This frame carries a toy car's shell, wheels and docked quadcopter, and sits in a foam hull. 100,000 a year; splashes.

Datum: x aft, z up, millimetres, symmetrical about y = 0.
- Hull pocket, x/half-breadth: -69/0, -67.5/17, -62/32, -50/43, -32/48.5, -4/50.5, 35/49, 79/49.5, 106/49.3, 119.5/42.5, 125/27, 127/0. Ledge z = 38.5, 4 wide. Four foam pads on the wall, 20 wide, at -4/50.5 and 79/49.5 on both sides, stand 0.6 in and grip the tray.
- Shell flange: 0.25 thick, 2.2 inside that outline, underside z = 40.5.
- Dock post at x = 62: an I section, 7.1 x 9.1 at z = 39.5, with its flanges fore and aft, 1.1 thick there; widening 0.6° a side; notches 0.5 deep fore and aft, z = 50.6.
- Rear axle: diameter 1.5, x = 62, z = 36.5; wheel hubs start at y = ±30.4; wheels 15 in diameter.
- Castor kingpin: diameter 1.5, x = -30; castor top z = 37.4, pin head z = 45.9. Stop the castor's wings 5 ahead of it, at 35° either way. Its two wheels, 15 in diameter, trail 14 behind the kingpin and reach 6 to each side.
- Thrust: 0.4 N forward at z = 82.5.
- A finger lifts the car out at the stern.

The tray has to locate the shell, the dock and the wheels and weigh little, so it is one open frame, injection moulded in PP, which also flexes well enough for clips.

The rim follows the pocket 0.2 mm inside it and stands on the ledge; it squeezes the hull's four pads by 0.4 mm, which holds the car in. Eight small tabs hold the shell's flange down with 0.2 mm of play. The mould forms each tab through a window below it.

Thrust high on the post tries to tip the socket forward. Two deep beams, from z = 34 to 45, stand 9.5 mm either side of it and take that moment to the rim. In the socket, eight crush ribs remove the post's play. Two catches, about 1 mm thick and 7.6 mm long, spring 0.5 mm: 1.5 x 1 x 0.5 / 7.6² = 1.3% strain, easy for PP.

Each rear bearing is two half slots, one open upward and one downward, so it needs no slide. The kingpin's boss is 8.1 mm long, with the stop post ahead of it. A hook 14 mm wide rises at the stern for the finger.

The part in build123d (millimetres):

```python
"""Tray."""

import functools
import math
from itertools import accumulate
from build123d import *

LOW = (Align.CENTER, Align.CENTER, Align.MIN)
HIGH = (Align.CENTER, Align.CENTER, Align.MAX)
SIDES = (-1, 1)
POCKET = [(-69, 0), (-67.5, 17), (-62, 32), (-50, 43), (-32, 48.5), (-4, 50.5), (35, 49), (79, 49.5), (106, 49.3), (119.5, 42.5), (125, 27), (127, 0)]
LEDGE_Z = 38.5  # the tray stands on this ledge
SHELL_WALL = 0.25  # after forming
FLANGE_Z = 40.5  # underside
BODY_NOSE = -58.5
TRAY_PLAY = 0.2  # in the pocket, all round but for the hull's four pads
TRAY_RIM_Z, TRAY_RIM_INSET = 43.3, 1.8
TRAY_WALL = 0.8
TRAY_PARTING = FLANGE_Z - TRAY_WALL
TRAY_LEDGE_INSET = 4.9
TAB_STATIONS = (2, 5, 7, 10)  # the points of POCKET that carry a tab
TAB_WIDTH, TAB_REACH, TAB_GAP = 4, 4.4, 0.2
LIFT_WIDTH, LIFT_Z, LIFT_WALL, LIFT_LIP = 14, 50.5, 1.2, 3  # the hook at the stern by which a finger lifts the car out
CASTOR_X, SOCKET_X = -30, 62  # the rear axle lies under the dock's socket
CROSS_X, BEAMS_X = (CASTOR_X, 14), (SOCKET_X - 9.5, SOCKET_X + 9.5)  # two cross members, and two deep beams that carry the socket
RAIL_Y, RAIL_END_Y, RAIL_WIDTH = 28, 11, 2.6  # aft of the beams the rails close in on the hook
WEB_Z, BEAM_Z, RIB_Z, BEAM_WALL = 37.7, 34, 45, 1  # undersides of the shallow and the deep webs, and top of the ribs over them
WEB_INSET, FRAME_FOOT_INSET, RIB_HALF = 5.5, 8, 34  # each member ends in a foot that stands on the hull's ledge
AXLE_Z = 36.5
AXLE_D = 1.5
AXLE_PLAY = 0.25
END_PLAY = 0.4
AXLE_HEAD_PLAY = 0.1
BLOCK_LENGTH, BLOCK_WIDTH = 4.6, 4.4  # axle bearings
WHEEL_HUB_LENGTH = 3.6
CASTOR_WHEEL_Y = (BLOCK_WIDTH + END_PLAY) / 2
WHEEL_Y = RAIL_Y + CASTOR_WHEEL_Y
AXLE_LENGTH, CASTOR_PIN_LENGTH = (2 * (y + WHEEL_HUB_LENGTH) + AXLE_HEAD_PLAY for y in (WHEEL_Y, CASTOR_WHEEL_Y))  # under the head
CASTOR_Z = 33.8
CASTOR_HUB_D = 4.4
PIVOT_Z = (CASTOR_Z + WHEEL_HUB_LENGTH, CASTOR_Z + CASTOR_PIN_LENGTH - END_PLAY)  # ends of the kingpin's boss
STOP_R, STOP_D = 5, 2  # the post that the castor's wings meet
SOCKET_BASE, SOCKET_Z, SOCKET_TOP, SOCKET_WALL = 38.2, 39.5, 52, 1.1  # underside, floor, mouth and wall of the dock's socket
CATCH_Z, CATCH_ROOT_Z, CATCH_WIDTH, CATCH_SLIT, CATCH_DEPTH = 50.6, 43, 4.4, 0.8, 0.5  # its two spring catches
QUAD_X, QUAD_Z = 44, 82.5
BELLY_Z = -14
DOCK_DRAFT = 0.6
PLATE_X = -BELLY_Z
POST_X = SOCKET_X - QUAD_X
POST_SIZE = (2 * (POST_X - PLATE_X), 10)
POST_PLAY, POST_PRESS, CRUSH_RIB = 0.1, 0.06, 0.7  # eight ribs in the socket take up the play
POST_FOOT = [size - 2 * (QUAD_Z - SOCKET_Z) * math.tan(math.radians(DOCK_DRAFT)) for size in POST_SIZE]


def slope(angle):
    return math.tan(math.radians(angle))


def ring(half, plan):
    """A smooth closed curve through the starboard points in half, bow to stern, and their mirror images; plan spaces them."""
    def both(points):
        return [*points, *((p[0], -p[1], *p[2:]) for p in points[-2:0:-1])]
    spots = both([p[:2] for p in plan])
    runs = [0, *accumulate(math.dist(a, b) for a, b in zip(spots, spots[1:] + spots[:1]))]
    return Wire([Edge.make_spline(both(half), periodic=True, parameters=runs)])


def moved_in(plan, insets):
    """The points of a half plan, each moved square to the outline toward its inside."""
    curve = ring([(p[0], p[1], 0) for p in plan], plan).edge()
    points = [Vector(p[0], p[1]) for p in plan]
    return [tuple(p + curve.tangent_at(p).cross(Vector(0, 0, inset)))[:2] for p, inset in zip(points, insets)]


def outline(plan, inset, z):
    return ring([(x, y, z) for x, y in moved_in(plan, [inset] * len(plan))], plan)


def drafted(plan, *levels):
    """A solid through the plan's outline at each (inset, z)."""
    return Solid.make_loft([outline(plan, inset, z) for inset, z in levels], ruled=True)


def on_pocket(stations):
    """Places at those points of the pocket's outline, on both sides; x points inward."""
    curve = outline(POCKET, 0, 0).edge()
    spots = [Vector(POCKET[k][0], side * POCKET[k][1]) for k in stations for side in SIDES]
    return [Location(Plane(p, x_dir=curve.tangent_at(p).cross(Vector(0, 0, 1)), z_dir=(0, 0, 1))) for p in spots]


def tab_window():
    """The opening under a tab, through which the mould forms it; x points inward from the pocket's outline."""
    with BuildPart() as window:
        with Locations((TRAY_RIM_INSET - 0.25, 0, FLANGE_Z + SHELL_WALL + TAB_GAP)):
            Box(TRAY_LEDGE_INSET - TRAY_RIM_INSET + 0.8, TAB_WIDTH + 0.6, 2.6, align=(Align.MIN, Align.CENTER, Align.MAX))
    return window.part


def lift_window():
    """The room under the lip of the lifting hook, down through the ledge."""
    with BuildPart() as window:
        with BuildSketch(Plane((POCKET[-1][0] - TRAY_RIM_INSET + 0.15, 0, LIFT_Z - LIFT_WALL))):
            Rectangle(LIFT_LIP + 1, LIFT_WIDTH + 0.6, align=(Align.MAX, Align.CENTER))
        extrude(amount=LEDGE_Z - 0.2 - LIFT_Z + LIFT_WALL, taper=-0.6)
    return window.part


def axle_slot(side, way):
    """Half of a bearing: the outer half is open downward (way -1), the inner half upward (way 1)."""
    r, run = (AXLE_D + AXLE_PLAY) / 2, 4.5
    with BuildPart() as slot:
        with BuildSketch(Plane((SOCKET_X, side * RAIL_Y, AXLE_Z), x_dir=(1, 0, 0), z_dir=(0, -1, 0))):
            with BuildLine():
                ThreePointArc((-r, 0), (0, -way * r), (r, 0))
                Polyline((r, 0), (r + run * slope(1), way * run), (-r - run * slope(1), way * run), (-r, 0))
            make_face()
        extrude(amount=BLOCK_WIDTH / 2 + 0.2, dir=(0, -way * side, 0))
    return slot.part


def post_half(z):
    """Half the post's thickness, fore and aft, at that height."""
    return POST_FOOT[0] / 2 + (z - SOCKET_Z) * slope(DOCK_DRAFT)


def post_room(inset):
    """The taper of the dock's post where it stands in the tray's socket."""
    with BuildPart() as room:
        with BuildSketch(Plane((SOCKET_X, 0, SOCKET_Z))):
            Rectangle(*(size - 2 * inset for size in POST_FOOT))
        extrude(amount=SOCKET_TOP - SOCKET_Z, taper=-DOCK_DRAFT)
    return room.part


def catch_band():
    """The slice of the socket, fore and aft, in which its two catches stand."""
    with BuildPart() as band:
        with BuildSketch(Plane((SOCKET_X, 0, BEAM_Z - 1))):
            Rectangle(POST_SIZE[0] + 6, CATCH_WIDTH + 2 * (CATCH_Z - BEAM_Z) * slope(1))
        extrude(amount=SOCKET_TOP - BEAM_Z + 2, taper=1)
    return band.part


def between_catches(upper):
    """The room between the catches, above or below the crests of their noses."""
    wall, crest = post_half(CATCH_Z) + POST_PLAY, post_half(CATCH_Z) - CATCH_DEPTH
    side = [(crest, CATCH_Z), (crest, CATCH_Z + 0.2), (wall + 0.1, SOCKET_TOP)] if upper else [
        (wall + (CATCH_Z - BEAM_Z) * slope(0.6), BEAM_Z), (wall, CATCH_Z - wall + crest), (crest, CATCH_Z)]
    band = catch_band()
    with BuildPart() as room:
        with BuildSketch(Plane.XZ):
            Polygon(*((SOCKET_X + x, z) for x, z in side), *((SOCKET_X - x, z) for x, z in side[::-1]), align=None)
        extrude(amount=CATCH_WIDTH, both=True)
        add(band, mode=Mode.INTERSECT)
    return room.part


def socket_ends():
    """The two ends of the socket, wider than the post but for the ribs that bear on its flanges, and the slits that free the catches."""
    loose, tight, band = post_room(-POST_PLAY), post_room(POST_PRESS / 2), catch_band()
    with BuildPart() as ends:
        add(loose)
        with Locations((SOCKET_X, 0, SOCKET_Z)):
            with GridLocations(POST_FOOT[0] - 1.2, 0, 2, 1):
                Box(CRUSH_RIB, 30, 30, mode=Mode.SUBTRACT)
            with GridLocations(0, POST_FOOT[1] - 1.4, 1, 2):
                Box(30, CRUSH_RIB, 30, mode=Mode.SUBTRACT)
        add(tight)
        with BuildSketch(Plane((SOCKET_X, 0, SOCKET_TOP - 0.7))):  # lead-in
            Rectangle(*POST_FOOT)
        extrude(amount=0.7, taper=-35)
        with BuildSketch(Plane((SOCKET_X, 0, CATCH_ROOT_Z))):
            Rectangle(POST_SIZE[0] + 4, CATCH_WIDTH + 2 * CATCH_SLIT + 0.2)
        extrude(amount=SOCKET_TOP - CATCH_ROOT_Z, taper=-0.6)
        add(band, mode=Mode.SUBTRACT)
    return ends.part


def member(a, b, width, z):
    """The plan of a member of the frame, from a to b."""
    a, b = Vector(a), Vector(b)
    with BuildSketch(Plane((a.X, a.Y, z), x_dir=b - a, z_dir=(0, 0, 1))) as plan:
        with Locations((-0.3, 0)):
            Rectangle((b - a).length + 0.6, width, align=(Align.MIN, Align.CENTER))
    return plan.sketch


def rib(a, b, runs):
    """A rib on the frame from a to b, which rises to its height over the two runs at its ends."""
    a, b = Vector(a), Vector(b)
    length, height, plan = (b - a).length, RIB_Z - TRAY_PARTING, member(a, b, BEAM_WALL + 0.05, TRAY_PARTING)
    with BuildPart() as blade:
        extrude(plan, height, taper=0.6)
        with BuildSketch(Plane((a.X, a.Y, TRAY_PARTING), x_dir=b - a, z_dir=(b - a).cross(Vector(0, 0, 1)))):
            Polygon((0, 0), (length, 0), (length - runs[1], height), (runs[0], height), align=None)
        extrude(amount=BEAM_WALL, both=True, mode=Mode.INTERSECT)
    return blade.part


def tray_rim():
    """An upright wall with a rounded top and a lead-in at its foot, and inside it the ledge for the shell's flange."""
    def band(a, b):
        rings = [outline(POCKET, *point) for point in sorted((a, b))]
        return [Face(rings[0], rings[1:])] if a[1] == b[1] else Shell.make_loft(rings, ruled=True).faces()
    middle, r = (TRAY_PLAY + TRAY_RIM_INSET) / 2, (TRAY_RIM_INSET - TRAY_PLAY) / 2 - 0.05
    bead = [(middle - r * math.cos(math.radians(angle)), TRAY_RIM_Z - r + r * math.sin(math.radians(angle))) for angle in range(0, 181, 30)]
    profile = [bead[-1], (TRAY_RIM_INSET, FLANGE_Z), (TRAY_LEDGE_INSET, FLANGE_Z), (TRAY_LEDGE_INSET, TRAY_PARTING), (TRAY_RIM_INSET - 0.1, TRAY_PARTING),
               (TRAY_RIM_INSET - 0.15, LEDGE_Z), (TRAY_PLAY + 0.4, LEDGE_Z), (TRAY_PLAY, TRAY_PARTING), bead[0]]
    top = Shell.make_loft([outline(POCKET, *point) for point in bead]).faces()
    return Solid(Shell([*top, *(face for a, b in zip(profile, profile[1:]) for face in band(a, b))]))


def tray_frame():
    """Flat strips, which end in feet at the rim, with webs under them and ribs over them."""
    (bow, _), (stern, _) = POCKET[0], POCKET[-1]
    cross, beams = ([((x, -60), (x, 60)) for x in places] for places in (CROSS_X, BEAMS_X))
    rails = [((CASTOR_X, side * RAIL_Y), (BEAMS_X[1], side * RAIL_Y)) for side in SIDES]
    rails += [(knee, (stern, side * RAIL_END_Y)) for side, (_, knee) in zip(SIDES, rails)]
    spine = ((bow, 0), (CASTOR_X, 0))
    flats = [member(*line, RAIL_WIDTH, LEDGE_Z) for line in (*cross, *beams, *rails, spine)]
    webs = [(member(*line, BEAM_WALL, TRAY_PARTING), z) for lines, z in (([*cross, spine], WEB_Z), (beams + rails, BEAM_Z)) for line in lines]
    ribs = [rib((x, -RIB_HALF), (x, RIB_HALF), (8, 8)) for x in BEAMS_X]
    ribs += [rib((CASTOR_X, side * RIB_HALF), (CASTOR_X, side * CASTOR_HUB_D / 3), (14, 0)) for side in SIDES]
    ribs.append(rib((BODY_NOSE + 2, 0), (CASTOR_X - CASTOR_HUB_D / 3, 0), (20, 0)))
    slots = [axle_slot(side, way) for side in SIDES for way in SIDES]
    with BuildPart() as under:
        for plan, z in webs:
            extrude(plan, z - TRAY_PARTING, taper=0.6)
        add(drafted(POCKET, (WEB_INSET + 0.2, BEAM_Z - 1), (WEB_INSET, FLANGE_Z)), mode=Mode.INTERSECT)
    with BuildPart() as frame:
        for plan in flats:
            extrude(plan, FLANGE_Z - LEDGE_Z)
        add(drafted(POCKET, (TRAY_RIM_INSET / 2, LEDGE_Z - 1), (TRAY_RIM_INSET / 2, FLANGE_Z + 1)), mode=Mode.INTERSECT)
        add(drafted(POCKET, (FRAME_FOOT_INSET, LEDGE_Z - 1), (FRAME_FOOT_INSET, TRAY_PARTING)), mode=Mode.SUBTRACT)
        add([under.part, *ribs])
        with BuildSketch(Plane((SOCKET_X, 0, TRAY_PARTING)), mode=Mode.PRIVATE) as blocks:
            with GridLocations(0, 2 * RAIL_Y, 1, 2):
                Rectangle(BLOCK_LENGTH, BLOCK_WIDTH)
        extrude(blocks.sketch, TRAY_WALL)
        extrude(blocks.sketch, BEAM_Z - TRAY_PARTING, taper=0.6)
        add(slots, mode=Mode.SUBTRACT)
        with Locations((CASTOR_X, 0, TRAY_PARTING)):  # the kingpin's boss
            Cone(CASTOR_HUB_D / 2, CASTOR_HUB_D / 2 - 0.1, PIVOT_Z[1] - TRAY_PARTING, align=LOW)
            Cylinder(CASTOR_HUB_D / 2, TRAY_PARTING - PIVOT_Z[0], align=HIGH)
        with Locations((CASTOR_X, 0, PIVOT_Z[1])):
            Cylinder((AXLE_D + AXLE_PLAY) / 2, CASTOR_PIN_LENGTH, align=HIGH, mode=Mode.SUBTRACT)
            Cone(AXLE_D / 2, AXLE_D / 2 + 0.3, 0.3, align=HIGH, mode=Mode.SUBTRACT)
        with Locations((CASTOR_X - STOP_R, 0, TRAY_PARTING)):
            Cone(STOP_D / 2 - 0.08, STOP_D / 2 + 0.02, TRAY_PARTING - AXLE_Z + 1.5, align=HIGH)
    return frame.part


def tray_socket():
    """The socket for the dock's post, on two buttresses that bridge the beams."""
    tower = [size + 2 * (SOCKET_WALL + POST_PLAY + 0.15) for size in POST_FOOT]
    rooms, span = [*socket_ends().solids(), between_catches(True), between_catches(False)], BEAMS_X[1] - BEAMS_X[0]
    with BuildPart() as socket:
        with BuildSketch(Plane((SOCKET_X, 0, TRAY_PARTING)), mode=Mode.PRIVATE) as buttresses:
            with GridLocations(0, tower[1] - BEAM_WALL - 0.5, 1, 2):
                Rectangle(span, BEAM_WALL + 0.1)
        with BuildSketch(Plane((SOCKET_X, 0, TRAY_PARTING)), mode=Mode.PRIVATE) as plan:
            Rectangle(*tower)
        for end in (SOCKET_TOP - 2, SOCKET_BASE):
            extrude(buttresses.sketch, end - TRAY_PARTING, taper=0.6)
        with BuildSketch(Plane.XZ):
            Polygon((BEAMS_X[0], SOCKET_BASE), (BEAMS_X[1], SOCKET_BASE), (BEAMS_X[1], RIB_Z - 0.5), (SOCKET_X, RIB_Z + span / 2), (BEAMS_X[0], RIB_Z - 0.5), align=None)
        extrude(amount=tower[1], both=True, mode=Mode.INTERSECT)
        for end in (SOCKET_TOP, SOCKET_BASE):
            extrude(plan.sketch, end - TRAY_PARTING, taper=0.6)
        add(rooms, mode=Mode.SUBTRACT)
    return socket.part


@functools.cache
def make_tray():
    rim, frame, socket, window, lift = tray_rim(), tray_frame(), tray_socket(), tab_window(), lift_window()
    with BuildPart() as tab:
        nose = Plane((TAB_REACH, 0, FLANGE_Z + SHELL_WALL + TAB_GAP), x_dir=(0, 1, 0), z_dir=(1, 0, 0))
        with BuildSketch(nose):
            Circle(TAB_WIDTH / 2)
            split(bisect_by=Plane.XZ, keep=Keep.BOTTOM)
        extrude(amount=TRAY_RIM_INSET / 2 - TAB_REACH)
        split(bisect_by=Plane(nose.origin + Vector(0, 0, TRAY_WALL), z_dir=(1, 0, 1)), keep=Keep.BOTTOM)
    with BuildPart() as hook:
        with BuildSketch(Plane((POCKET[-1][0] - TRAY_PLAY - 0.25, 0, FLANGE_Z))):
            Rectangle(LIFT_WALL + LIFT_LIP + 0.2, LIFT_WIDTH, align=(Align.MAX, Align.CENTER))
        extrude(amount=LIFT_Z - FLANGE_Z, taper=0.6)
        fillet(hook.faces().sort_by(Axis.Z)[-1].edges(), 0.6)
    with BuildPart() as tray:
        add([rim, frame, socket, hook.part])
        add(lift, mode=Mode.SUBTRACT)
        with Locations(*on_pocket(TAB_STATIONS)):
            add(tab.part)
            add(window, mode=Mode.SUBTRACT)
    return tray.part


result = make_tray()
```
